This is the iron of a four-pole induction rotor that gives 16.7 Nm and runs at up to 30,000 rpm on 1,000 Hz. It turns in a stator 76 mm in bore and 160 mm long, and is shrunk hot onto a steel sleeve ground to 51.07 mm. It carries 26 round copper bars of 4.2 mm on a 66 mm circle, brazed to rings beyond both ends, and must hold them against their own centrifugal force. We build 300 a year on a small tooling budget.

The flux in the rotor ripples as the stator's teeth go by, at well over 1,000 Hz. In solid iron that would cause strong eddy currents, so the core is a stack of 0.35 mm electrical sheets. The slots are punched one by one, which needs only a small tool. Bore and rim are ground after stacking.

The rim is 75 mm, for a 0.5 mm air gap. The 51 mm bore gives a 0.07 mm shrink, because the bore widens at speed.

Bars sit in 4.3 mm holes, each opened to the rim by a 2.2 mm slit. Without it, a 2.35 mm iron bridge would lead flux past the bar. The lips beside the slit hold the bar: it pulls with 40 N per mm of length, against two lips at least 2.6 mm thick.

Inside the holes, 5.35 mm of unbroken ring carries everything. Its mean hoop stress from spinning is ρω²(R³ − r³) / 3 over 5.35 mm, about 170 MPa.

CAD program (FreeCAD, mm):

```python
"""Rotor core."""

import FreeCAD as App
import Part
from FreeCAD import Vector

STACK_L = 160
STATOR_BORE = 76
AIR_GAP = 0.5
ROTOR_D, ROTOR_BORE = STATOR_BORE - 2 * AIR_GAP, 51
BARS = 26
BAR_R = 33
BAR_HOLE = 4.3
BAR_SLIT = 2.2

stock = 0

# The core is built upright, then laid along +y
piece = Part.makeCylinder(ROTOR_D / 2 + stock, STACK_L)
piece = piece.cut(Part.makeCylinder(ROTOR_BORE / 2 - stock, STACK_L))

# Bar hole with its slit out to the rim
hole = Part.makeCylinder(BAR_HOLE / 2, STACK_L, Vector(BAR_R, 0, 0))
slit = Part.makeBox(ROTOR_D / 2, BAR_SLIT, STACK_L, Vector(BAR_R, -BAR_SLIT / 2, 0))
bar = hole.fuse(slit).removeSplitter()
bars = [bar.rotated(Vector(0, 0, 0), Vector(0, 0, 1), i * 360 / BARS) for i in range(BARS)]
piece = piece.cut(bars).removeSplitter()

result = piece.rotated(Vector(0, 0, 0), Vector(1, 0, 0), -90)
Part.show(result)
```
